A claw has two jaws, each built from flat ribs on two 2.5 mm tie rods. The servo turns the right jaw. Your rib, the front one of the left jaw, must make that jaw mirror it.

From its pivot, (outward, up) in mm: the tie rods are at (21, -12.5) and (35.2, -45.5). The ribs behind it grip along an arc of radius 41.3 about (-10, -46.5), end at (37, -56), and have ten points 1.3 mm high; the grip edges must line up. The pivot is a brass bush of 4.77 mm, with 2.2 mm between flange and washer. The right jaw's pivot is 20 mm inward. Its sector has module 2 teeth, ten to the full circle, 20 degree pressure angle, with one tooth on the line between the pivots in the starting position.

From there the jaws close by 38 degrees and open by 8. The teeth carry 70 N while gripping, and 440 N if a jaw is blocked. Dry rooms, 300 a year.

Equal and opposite motion over 20 mm means two equal gears of 10 mm pitch radius. The partner has a tooth on the centre line, so this rib has a gap there, with teeth at 18 and 54 degrees on either side. Four teeth cover the 46 degrees of travel.

Teeth and blade are one flat piece, laser-cut, so nothing has to be joined or aligned. The teeth are stubs, from 7.9 mm radius at the root to 11.5 at the tip, which keeps the root short and strong. I estimate 530 MPa there with a jaw blocked and 870 MPa on the flank in a grip, so it is hard spring steel. Flank wear still has to be tested.

At 2 mm thick it floats with 0.2 mm of end play on the bush. The bore is reamed to 4.8 mm, so that 0.03 mm of play remains and the tooth force doesn't cock the jaw. The blade is 8 to 11 mm wide, with 2.7 mm holes for the rods.

The model, in OpenSCAD:

```openscad
// Left gear rib.

$fn = 96;

GEAR_T = 2;
RIB_BORE = 4.8;
CLEAR = 2.7;  // for a 2.5 mm rod
// (outward, up) from the pivot
RIB_BACK = [-13, -46.5];
RIB_BACK_R = 52.5;
RIB_EDGE = [-10, -46.5];
RIB_EDGE_R = 41.3;
RIB_TIP = [37, -56];
RIB_RODS = [[21, -12.5], [35.2, -45.5]];
RIB_EYE = 7.2;
RIB_ROOT = 72;
RIB_END = -6;
SERRATIONS = 10;
SERRATION = 6;
SERRATION_H = 1.3;
// stub teeth on the front ribs
MODULE = 2;
TEETH = 10;
TOOTH_TIP = 11.5;
TOOTH_ROOT = 7.9;
BACKLASH = 0.35;

eye = TOOTH_ROOT;
thickness = GEAR_T;
first_tooth = 180 - 540 / TEETH;
eps = 0.01;

function polar(radius, angle, about = [0, 0]) =
    about + radius * [cos(angle), sin(angle)];

// Points of the arc from a through b to c.
function arc(a, b, c, steps = 12) =
    let (
        u = b - a,
        v = c - a,
        centre = a + [v.y * (u * u) - u.y * (v * v), u.x * (v * v) - v.x * (u * u)] / (2 * cross(u, v)),
        p = a - centre,
        q = c - centre,
        start = atan2(p.y, p.x),
        sweep = atan2(cross(p, q), p * q)
    )
    [for (i = [0 : steps]) polar(norm(p), start + sweep * i / steps, centre)];

// A curved blade from the angle start down to the tip, serrated inside; root: the corners that close it at the top.
module rib_blade(start, root) {
    back = [for (a = [RIB_END : start]) polar(RIB_BACK_R, a, RIB_BACK)];
    teeth = [for (k = [2 * SERRATIONS : -1 : 0])
        polar(RIB_EDGE_R - SERRATION_H * (k % 2), RIB_END + k * SERRATION / 2, RIB_EDGE)];
    polygon(concat(back, root, teeth, [RIB_TIP]));
}

base = MODULE * TEETH / 2 * cos(20);

function involute(r) = tan(acos(base / r)) * 180 / PI - acos(base / r);

// Half the tooth's angle at radius r.
function half(r) =
    (PI * MODULE - BACKLASH) / (2 * MODULE * TEETH) * 180 / PI
    + involute(MODULE * TEETH / 2) - involute(r);

function flank(angle, s) =
    let (p = [for (r = [base, (base + TOOTH_TIP) / 2, TOOTH_TIP]) polar(r, angle + s * half(r))])
    s < 0 ? arc(p[0], p[1], p[2]) : arc(p[2], p[1], p[0]);

// One 20 degree involute tooth about the pivot, each flank an arc and a radial foot.
module tooth(angle) {
    polygon(concat([[0, 0]], flank(angle, -1), flank(angle, 1)));
}

module drilled(places, d) {
    for (p = places)
        translate([p.x, p.y, -eps])
            cylinder(d = d, h = thickness + 2 * eps);
}

difference() {
    linear_extrude(thickness)
        union() {
            rib_blade(RIB_ROOT, [[0, 0], polar(RIB_EYE - 1, -80)]);
            circle(eye);
            for (k = [0 : 3])
                tooth(first_tooth + k * 360 / TEETH);
        }
    drilled([[0, 0]], RIB_BORE);
    drilled(RIB_RODS, CLEAR);
}
```
